Please design the carrier for a trolley's parking brake. A small air cylinder pushes a pad against the side of a crane rail with 442 N, and the reaction tries to push the cylinder away from the rail.

The carrier is fixed to the outer face of a 30 mm wide upright steel arm, which has two M6 threads on its centreline, 40 mm apart. The cylinder's axis is 160 mm above the upper thread, square to the arm's face, and the arm ends 20 mm above that thread. The cylinder has a 38 mm shoulder and 12 mm of M22 x 1.5 thread. Its pad has 10 mm of stroke, reaches 26 mm from the shoulder at rest and normally stands 3 mm off the rail, whose side lies 17 mm behind the arm's outer face. Indoors, six a year.

The part is a cantilever with the cylinder at its free end. At the upper screw it sees 442 N x 160 mm = 71 N m. A plate 70 mm wide and 12 mm thick, less the 6.6 mm hole, carries that at 46 MPa. The free end bends back by about 1.1 mm. The pad has 7 mm of stroke left after touching the rail, so that costs nothing.

The 12 mm also takes the whole M22 x 1.5 thread, so the cylinder screws straight into the plate and needs no nut. It sets the pad's gap too: 17 + 12 - 26 = 3 mm.

I laser-cut it from 6061, tap the large hole, tumble it and anodise it black. It is 250 mm long with 12 mm corners, leaving 40 mm above the cylinder's axis.

The model, in FreeCAD:

```python
"""Brake plate, lying flat: y is up, and z = 0 is the face on the arm.

The origin is the plate's middle, 75 above the upper screw and 85 below the cylinder's axis.
BRIDGE_Z, BEAM_Z, POST_Z, BRAKE_Z and BRAKE_PLATE_Z are heights in the whole machine; only their differences count here.
"""

import FreeCAD as App
import Part
from FreeCAD import Vector

CARRIER_DROP = 45
BRIDGE_Z = 1735
BEAM = 40
BEAM_Z = BRIDGE_Z - CARRIER_DROP - BEAM / 2
POST = 30
POST_L = 205
POST_Z = BEAM_Z + BEAM / 2 - POST_L
BRAKE_Z = 1805
BRAKE_HOLES = (90, 130)
BRAKE_PLATE = (70, 250, 12)
CLEAR = {3: 3.4, 4: 4.5, 5: 5.5, 6: 6.6, 8: 9, 10: 11, 12: 13.5, 16: 17.5}
DOWN = Vector(0, 0, -1)


def on(points, z):
    """Places at height z over points of the XY plane."""
    return [Vector(x, y, z) for x, y in points]


def block(size, radius):
    """A plate or block with rounded corners, standing on the XY plane."""
    box = Part.makeBox(*size, Vector(-size[0] / 2, -size[1] / 2, 0))
    corners = [e for e in box.Edges if e.BoundBox.ZLength > size[2] / 2]
    return box.makeFillet(radius, corners)


def drill(shape, places, d, depth):
    """The shape with holes that go down from each place."""
    return shape.cut([Part.makeCylinder(d / 2, depth, p, DOWN) for p in places])


BRAKE_PLATE_Z = BRAKE_Z + 40 - BRAKE_PLATE[1] / 2
BRAKE_PLATE_HOLES = [(0, POST_Z + POST + z - BRAKE_PLATE_Z) for z in BRAKE_HOLES]


def make_brake_plate():
    t = BRAKE_PLATE[2]
    part = block(BRAKE_PLATE, 12)
    part = drill(part, on(BRAKE_PLATE_HOLES, t), CLEAR[6], t)
    part = drill(part, on([(0, BRAKE_Z - BRAKE_PLATE_Z)], t), 22, t)  # M22 x 1.5
    return part


result = make_brake_plate()
Part.show(result)
```
